A floor cart's battery case, about 240 kg, is pushed in by hand along two flat steel ledges. Something on each ledge has to steer it to its seat.

- Datum: the cart's centre plane and the ledge's top face. The seated case's sides are at 412 mm; the ledge reaches out to 495 mm.
- Two welded steel posts stand on each ledge, their inner faces at 425 mm, with 285 mm between them along the travel.
- A stop on each ledge, 350 mm from the centre plane, meets the case's back at its seat. The case's bolts are 380 mm from the centre plane.
- The case may arrive touching either front post. It must not catch on the guide.
- Once seated, its M10 bolts must find 18 mm holes in the ledges.
- Indoor use, oily dust, pushed in and out for service.
- Two per cart, 80 a year.

The M10 bolts have 4 mm of freedom each way in their 18 mm holes, so I let the case wander 1.5 mm to each side. That puts the guide's straight face at 413.5 mm.

A flat plate does the job: laser-cut S235, 12 mm thick, laid on the ledge and welded there. It meets the case's side at the bottom, where the case is stiffest. The front end is cut back by 14.5 mm, which puts it 3 mm behind the post's inner face. A cut of 11.5 mm would bring it flush, so on paper a case that scrapes past the post would find no step. But flush leaves nothing for welding error: a guide that ends up 1 mm proud of the post can catch the case's corner. The taper closes over 100 mm, about 1 in 7, gentle enough for a case pushed by hand. The remaining 170 mm runs straight and centres the case. It can't square it alone: 3 mm of play in all over 170 mm lets the case turn by 1 degree, which moves a bolt 380 mm out by 6.7 mm along the travel, more than its 4 mm. The case must be pushed home against both stops, which square it.

The plate is 270 mm long, which leaves 7.5 mm to each post for the post's own weld, and 40 mm wide, well within the ledge. The guide is welded along its outer edge only: a torch can't reach its ends, and a bead on the inner edge would foul the case.

The model, in CadQuery:

```python
"""Battery guide. x = 0 is its straight face, 413.5 from the cart's centre plane, and +X points away from the case.
y = 0 is its front end; z = 0 is its mid-thickness, 6 above the ledge. The taper starts GUIDE_SETBACK behind the post's inner face, which is HANGER_X."""

import cadquery as cq

CASE_W = 824
HANGER_X = 425
GUIDE_W, GUIDE_L, GUIDE_T, GUIDE_LEAD, GUIDE_PLAY = 40, 270, 12, 100, 1.5  # lead the case to its seat
GUIDE_SETBACK = 3  # keeps the front end behind the post in spite of welding error

guide = (
    cq.Workplane("XY")
    .polyline([
        (HANGER_X + GUIDE_SETBACK - CASE_W / 2 - GUIDE_PLAY, 0),
        (GUIDE_W, 0),
        (GUIDE_W, GUIDE_L),
        (0, GUIDE_L),
        (0, GUIDE_LEAD),
    ])
    .close()
    .extrude(GUIDE_T / 2, both=True)
)

result = guide
```
